- The job: guard and duct an ROV's propeller, join the thruster's front end to the vehicle, and keep the motor's sealing cup from unscrewing.
- Datum: the motor barrel's wet end face and axis; z runs toward the propeller, mm.
- Barrel: 44 across, behind z 0. A clamp on the vehicle keeps it from turning, and begins as near as z -7.
- Sealing cup: a rim 44 across, z 0 to 5, with the six flats of a hexagon, 41 across, cut into it from z 1.5 to 5.
- Propeller: 72 across, blades centred on z 48; its bell is 41 across from z 6.
- Mounting face: flat, 47 from the axis. Two M3 screws come through it at z 40, 6 either side, and reach 4 to 6 beyond it.
- One thruster stands in a well 86 across, with a way 40 wide to its mounting face.
- Thrust 25 N either way, knocks, weed, sea water.
- A year's need is 240.

Ring, spokes, foot and an inside hexagon in one piece would need a complicated mould, so the nozzle is sintered in PA12.

The duct has a 74 mm throat, 1 mm off the blade tips, and runs from z 32 to 64. Its rounded lip is 84 mm across, which just enters the 86 mm well. The wall thins toward the other end.

A collar bored to 44.4 mm slides over the barrel and centres the ring. Its 0.2 mm of play still leaves 0.8 mm at the tips while the ring stands square. The collar is only 11 mm long, though, and alone would let the ring tilt by 1.8 mm at the blades, so the foot must hold it square: turn the propeller by hand once the foot's screws are tight, and never run it before. Inside the collar a hexagonal lip, 41.4 across flats, drops over the cup's rim and locks it once the foot is screwed down.

Three spokes, 3 mm thick, join collar and ring and leave most of the flow open. The foot is 22 mm wide, with two holes 4 mm across and 7 deep for M3 inserts, because screws cut straight into nylon would wear with repeated service.

CAD program (build123d, mm):

```python
"""Nozzle."""

from build123d import *

FLATS_FOOT = 1.5  # the sealing cup's flats begin this far from the barrel's end
BARREL_D = 44
BARREL_FLATS = 41  # across the sealing cup's flats
BARRIER_FLANGE = 5
PROP_D = 72
NOZZLE_D, NOZZLE_Z, NOZZLE_L, TIP_GAP = 84, 32, 32, 1
STAND_OFF = 47  # thruster axis to its mounting face
FOOT_Z, FOOT_SCREWS = 40, 12
DOWN = (Align.CENTER, Align.CENTER, Align.MAX)
SIDES = (-1, 1)


def frame(origin, z, x=None):
    return Plane(origin, x_dir=x, z_dir=z).location


def pair(middle, apart):
    return [middle + s * apart / 2 for s in SIDES]


def section(*corners):
    """The half section of a turned piece, from corners (diameter, z) or (diameter, z, chamfer)."""
    points = []
    spots = [Vector(c[0] / 2, c[1]) for c in corners]
    for k, (corner, at) in enumerate(zip(corners, spots)):
        beside = (spots[k - 1], spots[(k + 1) % len(spots)])
        points += [at + (other - at).normalized() * corner[2] for other in beside] if len(corner) > 2 else [at]
    with BuildSketch(Plane.XZ) as half:
        with BuildLine():
            Polyline(*points, close=True)
        make_face()
    return half.sketch


def drill(d, depth):
    Cylinder(d / 2, depth, align=DOWN, mode=Mode.SUBTRACT)


def outside_hexagon(z, flats):
    with BuildSketch(Plane.XY.offset(z)) as rest:
        Circle(BARREL_D / 2 + 0.5)
        RegularPolygon(flats / 2, 6, major_radius=False, mode=Mode.SUBTRACT)
    return rest.sketch


throat, end, collar = PROP_D + 2 * TIP_GAP, NOZZLE_Z + NOZZLE_L, BARREL_D + 0.4
with BuildPart() as nozzle:
    with Locations((STAND_OFF, 0, FOOT_Z)):
        Box(STAND_OFF - throat / 2 - 2, FOOT_SCREWS + 10, 12, align=(Align.MAX, Align.CENTER, Align.CENTER))
    with BuildSketch(Plane.XZ):
        with BuildLine():
            ThreePointArc((throat / 2, NOZZLE_Z + 11), (throat / 2 + 0.6, NOZZLE_Z + 5.5), (throat / 2 + 2.4, NOZZLE_Z + 0.8))
            ThreePointArc((throat / 2 + 2.4, NOZZLE_Z + 0.8), (NOZZLE_D / 2 - 1.2, NOZZLE_Z), (NOZZLE_D / 2, NOZZLE_Z + 1.6))
            Polyline((NOZZLE_D / 2, NOZZLE_Z + 1.6), (throat / 2 + 2.6, end), (throat / 2 + 0.8, end), (throat / 2, end - 9), (throat / 2, NOZZLE_Z + 11))
        make_face()
    revolve(axis=Axis.Z)
    revolve(section((collar, -6, 0.6), (collar + 6, -6), (collar + 6, BARRIER_FLANGE, 1.5), (collar, BARRIER_FLANGE)), Axis.Z)
    extrude(outside_hexagon(BARRIER_FLANGE, BARREL_FLATS + 0.4), amount=FLATS_FOOT + 0.3 - BARRIER_FLANGE)  # it keeps the sealing cup from turning
    for angle in (0, 120, 240):
        with BuildSketch(Plane.XZ.rotated((0, 0, angle))):
            Polygon((collar / 2 + 1, -5), (collar / 2 + 3.5, -5), (NOZZLE_D / 2 - 0.8, NOZZLE_Z - 3), (NOZZLE_D / 2 - 0.8, NOZZLE_Z + 4), (throat / 2 + 1.5, NOZZLE_Z + 4), (collar / 2 + 1, BARRIER_FLANGE - 1), align=None)
        extrude(amount=1.5, both=True)
    with Locations(*[frame((STAND_OFF, y, FOOT_Z), (1, 0, 0)) for y in pair(0, FOOT_SCREWS)]):
        drill(4, 7)  # for M3 inserts

result = nozzle.part
```
